This piece joins the roll axis of a robot's forearm to its wrist fork, 224 mm in front. Light weight counts, since the arm carries it. Datum: rear end z 0, angles seen from the front.

- Rear: output disc Ø100, face at z 2; twelve M6 on an 80 mm circle, from 15°; 6 mm dowel at 0°.
- Behind it, the housing that this piece turns against, Ø160, ends at z -1. Its rim has a notch at 0°, 6 mm wide and 8 mm deep; a blade laid in it and in a like notch in this piece sets the axis to zero.
- Those screws go in from the front, through a steel ring, Ø91 x 10, with a Ø60 pilot 9 mm long. The ring bears on this piece at z 12.
- Front, z 224: fork flange Ø156, with a spigot Ø98, 3 mm long; M8 on a 112 mm circle at 30°, 70°, 110°, 150°, 195° and 345°; 6 mm dowel at 270°.
- A cable tube, Ø50, ends 32 mm inside the rear; the cables run on through the middle.
- Load: 1,400 N m bending in a crash stop, 216 N m twist.
- Welding spatter; 400 a year.

The piece must be stiff, light and open from end to end, and the steel ring has to get in from the front. A cored sand casting in A356 gives a closed round section at 400 a year without costly tooling.

The waist is Ø134 with a 6 mm wall. In the crash stop it sees 1,400 N m / 73.9 cm³ = 19 MPa, far below the 165 MPa yield of the heat-treated alloy. The ends swell to Ø160 at the rear and Ø156 at the front, to match the housing and the fork's flange.

The front mouth narrows to 94 mm. That passes the Ø91 ring with 1.5 mm to spare all round, and leaves solid metal for M8 threads 18 mm deep. At the rear, 10 mm of metal lies between the output disc and the ring. This wall, not the waist, is the weak place in a crash stop. Reckoned as a flat plate 10 mm thick, held at Ø144 and tilted by the Ø91 ring, it sees 0.65 to 0.95 x 1,400 N m / (72 mm x (10 mm)²) = 126 to 185 MPa: the low value if its outer edge is clamped, the high one if that edge can tilt. Beyond the ring the wall is 13 to 15 mm thick, which lowers this, but the margin to 165 MPa is not yet shown. It must be worked out by finite elements before the pattern is made. The ring's seat faces inward, so it is back-faced through the 60 mm bore. Both ends have machined registers, and the dowels set the angle.

The part in CadQuery (millimetres):

```python
"""Extension tube."""

import math
import cadquery as cq

FOREARM = 980  # from above the elbow axis to the wrist centre
LEAD_IN = 0.5
STOCK = 3  # left on cast faces that are machined
DOWEL_GRIP = 0.01
NOTCH = (12, 6, 2.5)  # a zero notch across an edge: a 6 mm blade lies in both of a pair when their axis is at zero


def polar(radius, angle):
    return radius * math.cos(math.radians(angle)), radius * math.sin(math.radians(angle))


def turned(profile):
    """A solid of revolution about z, from (diameter, z) or (diameter, z, corner radius)."""
    points = [(p[0] / 2, p[1]) for p in profile]
    half = cq.Sketch().polygon([*points, points[0]])
    for d, z, r in (p for p in profile if len(p) == 3):
        half = half.reset().vertices(cq.NearestToPointSelector((d / 2, z, 0))).fillet(r)
    return cq.Workplane("XZ").placeSketch(half.reset()).revolve(360, (0, 0, 0), (0, 1, 0))


def blind_hole(d, depth, core, deep):
    """The room of a threaded or reamed hole and the drilled hole under it, down from the origin."""
    return turned([(0, 0), (d, 0), (d, -depth), (core, -depth), (core, -deep), (0, -deep - 0.3 * core)])


BARREL_D = 160
BARREL_X = (-293, -46)
SW32_OUT = 100
SW32_OUT_PCD = 80
FORK_END = 462  # wrist centre to the fork's flange
TUBE_LENGTH = FOREARM - FORK_END + BARREL_X[0] - 1
TUBE_WAIST, TUBE_WALL, TUBE_REAR, TUBE_FRONT, TUBE_MOUTH = 134, 6, 12, 20, 94
TUBE_SPIGOT = 98
J4_RING_D = 91
J4_RING_PILOT = 60
FORK_PCD = 112
FORK_SCREWS = [polar(FORK_PCD / 2, a) for a in (15, 165, 210, 250, 290, 330)]
TUBE_DOWEL, FORK_DOWEL = (SW32_OUT_PCD / 2, 0), (0, FORK_PCD / 2)
TUBE_PROFILE = [(BARREL_D, 0), (BARREL_D, 36, 40), (TUBE_WAIST, 78, 60), (TUBE_WAIST, 178, 50), (BARREL_D - 4, 212, 20), (BARREL_D - 4, TUBE_LENGTH)]
RIB_HALF, RIB_EDGE, RIB_DRAFT = 15, 4, 0.25
RIB_CORNER = RIB_EDGE + 0.6 + RIB_DRAFT * RIB_HALF


def rib_section(y):
    """The outline of the ribs at y, tapering away from the parting."""
    return (
        cq.Workplane("XZ", origin=(0, y, 0))
        .polyline([(-77, 30), (77, 30), (75.5, 208), (-75.5, 208)])
        .close()
        .offset2D(-RIB_CORNER)
        .offset2D(RIB_CORNER - RIB_DRAFT * abs(y))
        .val()
    )


def tube_form():
    """A waisted tube with a rib along each side. Parted through the ribs."""
    ribs = cq.Workplane(obj=cq.Solid.makeLoft([rib_section(y) for y in (-RIB_HALF, 0, RIB_HALF)], True))
    ribs = ribs.faces("<Y or >Y").edges().fillet(RIB_EDGE)
    return turned([(0, 0), *TUBE_PROFILE, (0, TUBE_LENGTH)]).union(ribs)


def tube_bore():
    """The cored inside with its machined seats."""
    bore = TUBE_WAIST - 2 * TUBE_WALL
    return turned([
        (0, 0),
        # output seat
        (SW32_OUT + 2 * LEAD_IN, 0),
        (SW32_OUT, LEAD_IN),
        (SW32_OUT, 2),
        # ring bore
        (J4_RING_PILOT + 2 * LEAD_IN, 2),
        (J4_RING_PILOT, 2 + LEAD_IN),
        (J4_RING_PILOT, TUBE_REAR),
        # ring seat
        (J4_RING_D + 3, TUBE_REAR),
        (J4_RING_D + 3, TUBE_REAR + STOCK),
        # core
        (BARREL_D - 16, TUBE_REAR + STOCK, 5),
        (BARREL_D - 14, 34, 20),
        (bore, 76, 30),
        (bore, TUBE_LENGTH - TUBE_FRONT - 16, 5),
        (TUBE_MOUTH, TUBE_LENGTH - TUBE_FRONT - 4, 3),
        # fork seat
        (TUBE_MOUTH, TUBE_LENGTH - 4),
        (TUBE_SPIGOT, TUBE_LENGTH - 4),
        (TUBE_SPIGOT, TUBE_LENGTH - LEAD_IN),
        (TUBE_SPIGOT + 2 * LEAD_IN, TUBE_LENGTH),
        (0, TUBE_LENGTH),
    ])


tube = tube_form().cut(tube_bore())

# output screws
tube = tube.cut(
    cq.Workplane("XY").polarArray(SW32_OUT_PCD / 2, 15, 360, 12).circle(6.6 / 2).extrude(TUBE_REAR + 6)
)

# output dowel
dowel = blind_hole(6 - DOWEL_GRIP, 6, 5.8, 6.52)
tube = tube.cut(dowel.rotate((0, 0, 0), (1, 0, 0), 180).translate((*TUBE_DOWEL, 2)))

# zero notch
tube = tube.cut(
    cq.Workplane("XY", origin=(BARREL_D / 2, 0, -0.5))
    .rect(NOTCH[0], NOTCH[1])
    .extrude(8.5)
    .edges("|Z")
    .fillet(NOTCH[2])
)

# fork screws, M8
screw = blind_hole(8, 18, 6.8, 18 + 2.5 * 1.25)
for x, y in FORK_SCREWS:
    tube = tube.cut(screw.translate((x, -y, TUBE_LENGTH)))

# fork dowel
tube = tube.cut(dowel.translate((FORK_DOWEL[0], -FORK_DOWEL[1], TUBE_LENGTH)))

result = tube
```
